At 5000 rpm a small motor's rotor has to be balanced, and its stack of sheets and magnets kept together. One of these parts sits at each end of the stack.

- It presses on a steel shaft seat of 15.045 mm, js6, against the end of the stack.
- The sheets are 22 mm across. The magnets on them reach 28 mm and end 0.15 mm short of the stack's face.
- It must not lead flux from one magnet to the next.
- It must offer metal that can be drilled away at either end to correct each rotor.
- The rotor is later passed through a 29 mm stator bore. At the front, 2 mm lies between the stack and a shaft collar.
- The rotor runs inside a frame that reaches 110 °C and a winding that reaches 128 °C; the ring must stay tight up to the winding's temperature.
- Quantity: 120,000 a year.

Steel here would short the magnets' ends, so the ring is 6061-T6, which is also easy to drill for balancing. It is turned, bored and parted off from tube in one chucking, so bore and rim run true to each other.

The 2 mm thickness fills the place between stack and collar. The 26 mm rim covers the inner 2 mm of the magnets, so they cannot creep out endways, and it passes the stator bore with 1.5 mm to spare all round.

The bore is 15 H7, which gives 0.02 to 0.05 mm of interference on the seat. Aluminium outgrows the steel by about 0.0195 mm from 20 to 128 °C (15 mm x 0.000012 x 108). The least interference is 0.0215 mm, so the loosest fit then keeps only about 0.002 mm. Pressing the ring on flattens the roughness of bore and seat, which takes about 0.006 mm even at Ra 0.8 on both, so the loosest rings don't stay tight at 128 °C. The bore must be held to 15 H6, with Ra 0.8 on bore and seat: the least interference is then 0.0285 mm, of which 0.009 mm is left at 128 °C and about 0.003 mm after the flattening. The greatest stays at 0.05 mm, so the ring is stressed no higher. The edges of one face have a 0.3 mm chamfer, which leads the ring onto the shaft.

The part in FreeCAD (millimetres):

```python
"""Balance ring. One at each end holds the stack together; the spots that are drilled in them to balance each rotor are left out"""

import FreeCAD as App
import Part
from FreeCAD import Vector

ROTOR_BORE = 15
BALANCE_D, BALANCE_BORE, BALANCE_T, BALANCE_CHAMFER = 26, ROTOR_BORE, 2, 0.3

balance = Part.makeCylinder(BALANCE_D / 2, BALANCE_T)
balance = balance.cut(Part.makeCylinder(BALANCE_BORE / 2, BALANCE_T + 2, Vector(0, 0, -1)))
bottom_edges = [e for e in balance.Edges if abs(e.CenterOfMass.z) < 1e-4]
balance = balance.makeChamfer(BALANCE_CHAMFER, bottom_edges)

result = balance
Part.show(result)
```
